This is the lower half of a round housing, 46 mm across, for a drone's satellite receiver and compass. The compass must go in, and the housing onto its mast, in one direction only.

Angles run anticlockwise from x, seen from above; heights start at the housing's underside. The board is 40 mm across and 1 mm thick, with its lower face at 4.6 mm. It has edge notches 1.8 mm wide and 1.6 mm deep at 0, 150 and 270 degrees. Wider ones at 90, 210 and 330 degrees, 5.2 mm wide and 4.6 mm deep, let the cover's bosses through. The cover meets your part at 4.6 mm, and its inside there is 43.2 mm across. Its three screw bosses end at 3.3 mm, on an 18 mm radius at 90, 210 and 330 degrees. Screws of 2.2 mm, with heads 4.2 mm across and 1.8 mm high, come from below.

Underneath are 3 mm of foam, then a 2 mm metal disc with 2.5 mm holes at x = 7 and -7, y = 9. A 3 mm lead leaves at 45 degrees. Sun, dust, 3,000 a year.

Ledges, keys, pegs and a lip in one small part call for a moulding, and the sun for ASA. All features lie along the mould's opening direction, so it needs no slide.

Three ledges carry the board at 4.6 mm. On each stands a key 1.6 mm wide that enters a board notch by 1.3 mm. Because the keys are unevenly spaced, the board fits one way round. Two 2.5 mm pegs below, both on the same side of the centre, do the same for the housing on its disc. They are 4.7 mm long and end 0.3 mm short of the disc's far side.

A lip 1 mm thick and 1.2 mm high centres the cover, with 0.1 mm of play all round. The screw heads sink into wells 1.9 mm deep, so nothing presses into the foam. The floor rises over each well to 3.3 mm, where it meets the cover's boss. A notch at 45 degrees, 3.4 mm wide at its floor, lets the lead out.

CAD program (build123d, mm):

```python
"""Puck dish."""

import math
from build123d import *

DRAFT = 1
BREAK = 0.3  # the pegs end this far short of the disc's far side
FOAM_T = 3
FC_HOLE = 2.6
MAST_HEAD_T = 2
PUCK_D = 46
DISH_H = 4.6
PUCK_WALL, LIP_T, LIP_H = 1.4, 1, 1.2
PEGS = [(-7, 9), (7, 9)]
PEG_D = 2.5
LEDGES, LEDGE_W, KEY_DEPTH = (0, 150, 270), 1.6, 1.3  # unevenly spaced keys: the compass goes in one way only
PUCK_SCREW_R = 18
PUCK_SCREW_ANGLES = (90, 210, 330)
PUCK_WELL_D = 4.6
PUCK_WELL_H = 1.9
PUCK_BOARD_D, PUCK_BOARD_T = 40, 1
PUCK_LEAD_D, PUCK_LEAD_ANGLE = 3, 45


def polar(radius, angle):
    return radius * math.cos(math.radians(angle)), radius * math.sin(math.radians(angle))


PUCK_SCREWS = [polar(PUCK_SCREW_R, angle) for angle in PUCK_SCREW_ANGLES]


def rounded(corners, radius=0):
    """A polygon through corners (x, y) or (x, y, radius)."""
    if sum(a[0] * b[1] - b[0] * a[1] for a, b in zip(corners, corners[1:] + corners[:1])) < 0:
        corners = corners[::-1]
    with BuildSketch() as sketch:
        Polygon(*[c[:2] for c in corners], align=None)
        for x, y, *own in corners:
            if r := own[0] if own else radius:
                fillet(sketch.vertices().sort_by_distance((x, y, 0))[0], r)
    return sketch.sketch


def oblong(length, width, radius=2):
    with BuildSketch() as outline:
        RectangleRounded(length, width, radius)
    return outline.sketch


def disc(d):
    with BuildSketch() as outline:
        Circle(d / 2)
    return outline.sketch


def drafted(sketch, height, angle=DRAFT):
    """An extrusion whose walls lean in by the mould's draft, or out if the angle is negative."""
    face = sketch.face()
    with BuildPart() as prism:
        extrude(face, height)
        walls = prism.faces() - prism.faces().filter_by(Plane(face))
        draft(walls, Plane(face.center(), z_dir=face.normal_at() * height), angle)
    return prism.part


def dish_room():
    """The inside of the dish with the notch for the lead. Three ledges with their keys and the cups over the screws' heads are left standing."""
    r, cup = PUCK_D / 2 - PUCK_WALL - LIP_T - 0.1, PUCK_WELL_H + PUCK_WALL
    with BuildPart() as room:
        revolve(Plane.XZ * rounded([(0, PUCK_WALL), (r - 0.1, PUCK_WALL, 0.6), (r, DISH_H + LIP_H), (0, DISH_H + LIP_H)]))
        with Locations([Rot(0, 0, angle) * Pos(r, 0) for angle in LEDGES]):
            add(drafted(oblong(6, LEDGE_W + 0.3, 0.3), DISH_H), mode=Mode.SUBTRACT)
            add(drafted(Pos(0, 0, DISH_H) * oblong(2 * (r + KEY_DEPTH) - PUCK_BOARD_D, LEDGE_W, 0.7), PUCK_BOARD_T), mode=Mode.SUBTRACT)
        add([drafted(Pos(x, y) * disc(PUCK_WELL_D + 2 * PUCK_WALL), cup) for x, y in PUCK_SCREWS], mode=Mode.SUBTRACT)
        add(drafted(Rot(0, 0, PUCK_LEAD_ANGLE) * Pos(PUCK_D / 2 - 2, 0, PUCK_WALL) * oblong(8, PUCK_LEAD_D + 0.4, 0.3), DISH_H + LIP_H - PUCK_WALL, -3 * DRAFT))
    return room.part


def dish_body():
    r, lip = PUCK_D / 2, PUCK_D / 2 - PUCK_WALL - 0.1
    with BuildPart() as body:
        revolve(Plane.XZ * rounded([(0, 0), (r - 0.1, 0, 1.2), (r, DISH_H), (lip, DISH_H), (lip - 0.1, DISH_H + LIP_H), (0, DISH_H + LIP_H)]))
    return body.part


with BuildPart() as dish:
    add(dish_body())
    add(dish_room(), mode=Mode.SUBTRACT)
    add([drafted(Pos(x, y) * disc(PEG_D), BREAK - FOAM_T - MAST_HEAD_T) for x, y in PEGS])
    add([drafted(Pos(x, y) * disc(PUCK_WELL_D), PUCK_WELL_H) for x, y in PUCK_SCREWS], mode=Mode.SUBTRACT)
    with Locations(PUCK_SCREWS):
        Hole(FC_HOLE / 2)

result = dish.part
```
